Inside the hollow rail of a pool robot's bumper, a fixed block guides the rail over a 14 mm stroke and backs up a return spring and a rubber cushion. It is held from below by one M8 screw; measured from that screw's axis with the bumper out, the rail's front wall is 23 mm ahead and its rear wall 10 mm behind, and the hollow is 23 mm high. The spring is 12 mm across and should be 29 mm long at rest, the cushion, 12 mm across and 20 long, should meet the front wall after 9 mm of stroke and may then pass on 1 kN, all in chlorinated water; 600 blocks a year.

The rail's own walls can be the stops. The block reaches 10 mm behind the screw, where the rear wall rests on it, and 9 mm ahead, which leaves exactly 14 mm to the front wall. At 22.6 mm high it has 0.2 mm of play above and below.

It is milled from 6061 bar, 52 mm wide, so that spring and cushion fit side by side, 16 mm either way from the M8 thread.

The spring's pocket is 13 mm across and 15 deep: 15 + 14 gives its 29 mm. The cushion's is also 15 deep, so the cushion stands 5 mm proud and meets the wall after 9. Its last 3 mm narrow to 11.6 mm and grip the rubber; the rest is 14.5 mm, since rubber bulges when squeezed. Behind both pockets 4 mm of metal remain.

The price of this layout is twist: 1 kN at 16 mm puts 16 N·m on the screw's clamping.

The model, in build123d:

```python
"""Slide block."""

from collections import namedtuple
from build123d import *

DOWN = (0, 0, -1)
PITCH = {3: 0.5, 4: 0.7, 5: 0.8, 6: 1.0, 8: 1.25, 10: 1.5, 12: 1.75}
Holes = namedtuple("Holes", "kind d depth points way blind pitch sink", defaults=(DOWN, False, 0, 0))


def tapped(d, depth, points, way=DOWN, blind=True, pitch=None):
    return Holes("tap", d, depth, points, way, blind, pitch or PITCH[d])


def core_drill(h):
    return round(h.d - h.pitch + 0.001, 1) if h.kind == "tap" else h.d


def drilled_depth(h):
    return h.depth + 3 * h.pitch * h.blind


def outline(points):
    """A face through (u, v) corners; a third number chamfers the corner or, if negative, rounds it."""
    if sum(p[0] * q[1] - q[0] * p[1] for p, q in zip(points, points[1:] + points[:1])) < 0:
        points = points[::-1]
    with BuildSketch() as sketch:
        Polygon(*[p[:2] for p in points], align=None)
        for u, v, edge in (p for p in points if len(p) == 3):
            corner = sketch.vertices().sort_by_distance((u, v, 0))[0]
            chamfer(corner, edge) if edge > 0 else fillet(corner, -edge)
    return sketch.sketch


def half_section(profile):
    """The section of a round piece, from corners given as (diameter, z)."""
    return Plane.XZ * outline([(d / 2, *rest) for d, *rest in profile])


def turned(profile):
    with BuildPart() as piece:
        revolve(half_section(profile), Axis.Z)
    return piece.part


def cutters(*tables):
    """The room that drills, taps and countersinks leave."""
    rooms = []
    for h in tables:
        core, deep = core_drill(h), drilled_depth(h)
        mouth = [(0, -0.01), (h.sink, -0.01), (h.sink, 0), (h.d, (h.sink - h.d) / 2)] if h.sink else [(0, -0.01), (h.d, -0.01)]
        if not h.blind:
            end = [(h.d, h.depth + 0.01), (0, h.depth + 0.01)]
        else:
            end = [(h.d, h.depth), (core, h.depth)] * (h.kind == "tap") + [(core, deep), (0, deep + 0.18 * core)]
        room = turned(mouth + end)
        rooms += [Plane(p, z_dir=h.way).location * room for p in h.points]
    return rooms


RAIL_Y = (352, 392)
RAIL_HEIGHTS = (140, 170)
RAIL_WALL = 3
RAIL_FRONT = 4
RAIL_ROOF = 4
STROKE = 14
POST_Y = 365
SPRING_OFF = 16
SPRING_D = 12
SPRING_POCKET = 15
CUSHION_D = 12
CUSHION_SEAT = 3
RAIL_ROOM = (RAIL_Y[0] + RAIL_WALL, RAIL_Y[1] - RAIL_FRONT, RAIL_HEIGHTS[0] + RAIL_WALL, RAIL_HEIGHTS[1] - RAIL_ROOF)
BLOCK_SIDES, BLOCK_ENDS, BLOCK_HALF = (-SPRING_OFF - 10, SPRING_OFF + 10), (RAIL_ROOM[0] - POST_Y, RAIL_ROOM[1] - STROKE - POST_Y), (RAIL_ROOM[3] - RAIL_ROOM[2]) / 2 - 0.2
BLOCK_POCKETS = [(-SPRING_OFF, SPRING_D + 1, SPRING_POCKET), (SPRING_OFF, CUSHION_D + 2.5, SPRING_POCKET - CUSHION_SEAT), (SPRING_OFF, CUSHION_D - 0.4, SPRING_POCKET)]  # x, diameter, depth
BLOCK_HOLES = [tapped(8, 2 * BLOCK_HALF, [(0, 0, BLOCK_HALF)], blind=False)]

with BuildPart() as block:
    with BuildSketch():
        add(outline([(BLOCK_SIDES[i], BLOCK_ENDS[k], -2) for i, k in ((0, 0), (1, 0), (1, 1), (0, 1))]))
    extrude(amount=BLOCK_HALF, both=True)
    for x, d, deep in BLOCK_POCKETS:
        with BuildSketch(Plane((x, BLOCK_ENDS[1], 0), z_dir=(0, -1, 0))):
            Circle(d / 2)
        extrude(amount=deep, mode=Mode.SUBTRACT)
    add(cutters(*BLOCK_HOLES), mode=Mode.SUBTRACT)

result = block.part
```
